A lifter's alarm box needs a horn that warns of failing grip above workshop noise. Specify its case.
- Panel: 1.5 mm aluminium with a 28.2 hole. The horn goes in from the front and is held by a nut, 5 high, from behind.
- In front: 21 mm is free round the hole's centre.
- Behind: 24 mm is free from the panel's front.
- Inside: a sounding disc, 25 x 0.4, and a driver board, 25 x 1.6.
- Sound: 95 dB, let out forward.
- Supply: 12 V, two soldered wires.
- Wet dust in the air; 300 a year, and no tooling of our own.

Three hundred a year doesn't pay for a mould, so this is a catalogue panel horn, whose supplier moulds the case in ABS. An M28 x 1.5 thread fits the hole and runs 14 mm back, plenty for panel and nut. The face is 37 across, inside the free circle, and 4 high with a 2 mm round on its rim. Two shallow rings are cut into it.

Inside is a chamber of 23 mm. The disc sits across it in a 25 mm groove, held by its rim so that its middle can move, with the sound chamber in front and the driver board behind. Disc and board are wider than the chamber, so the case is closed round them.

Sound leaves by one 4 mm hole, small enough to keep most splashes out. Two tags, 4.2 apart, end 19 mm behind the panel's front. Tags that only stood on the case's back would end 1.5 mm short of the driver board and bring it no current, so they run on through that wall and through the board. They stand 1 mm out of the board's front, where they are soldered before the case is closed. The board needs two slots for them, 1 x 3 and 4.2 apart, which are asked of its designer.

The model, in CadQuery:

```python
"""Horn."""

import cadquery as cq

HORN_THREAD = (28, 1.5)
EDGE = 0.5  # depth of the grooves in the face
BOARD = (78, 52, 1.6)
PANEL_TAGS = {"horn": (14, 2)}  # depth, number
TAG, TAG_PITCH = (0.8, 2.8, 5), 4.2  # solder tags; their length is that behind the case


def drill(z, d, deep):
    """A round cutter standing on height z."""
    return cq.Workplane("XY", origin=(0, 0, z)).circle(d / 2).extrude(deep)


HORN_RINGS = (14, 24)  # grooves in the horn's face
HORN_ROOM, HORN_DISC, HORN_DISC_AT, HORN_BOARD_AT = 23, (25, 0.4), -4, -12.5
TAG_TOP = HORN_BOARD_AT + BOARD[2] + 1  # the tags pass through the driver board's slots and stand out for solder


def tags(name):
    deep, count = PANEL_TAGS[name]
    return (
        cq.Workplane("XY", origin=(0, 0, TAG_TOP))
        .rarray(TAG_PITCH, 1, count, 1)
        .rect(TAG[0], TAG[1])
        .extrude(-deep - TAG[2] - TAG_TOP)
    )


horn = (
    cq.Workplane("XY")
    .circle(18.5)
    .extrude(4)
    .edges(">Z")
    .fillet(2)
    .union(cq.Workplane("XY").circle(HORN_THREAD[0] / 2).extrude(-14))
    .cut(drill(1, 4, 3))
)
for d in HORN_RINGS:
    groove = (
        cq.Workplane("XY", origin=(0, 0, 4))
        .circle((d + 1.5) / 2)
        .circle((d - 1.5) / 2)
        .extrude(-EDGE)
    )
    horn = horn.cut(groove)
horn = (
    horn.cut(drill(HORN_BOARD_AT, HORN_ROOM, 2.5 - HORN_BOARD_AT))  # sound chamber before the disc, driver behind it
    .cut(drill(HORN_DISC_AT, *HORN_DISC))
    .cut(drill(HORN_BOARD_AT, HORN_DISC[0], BOARD[2]))
    .union(tags("horn"))
)

result = horn
```
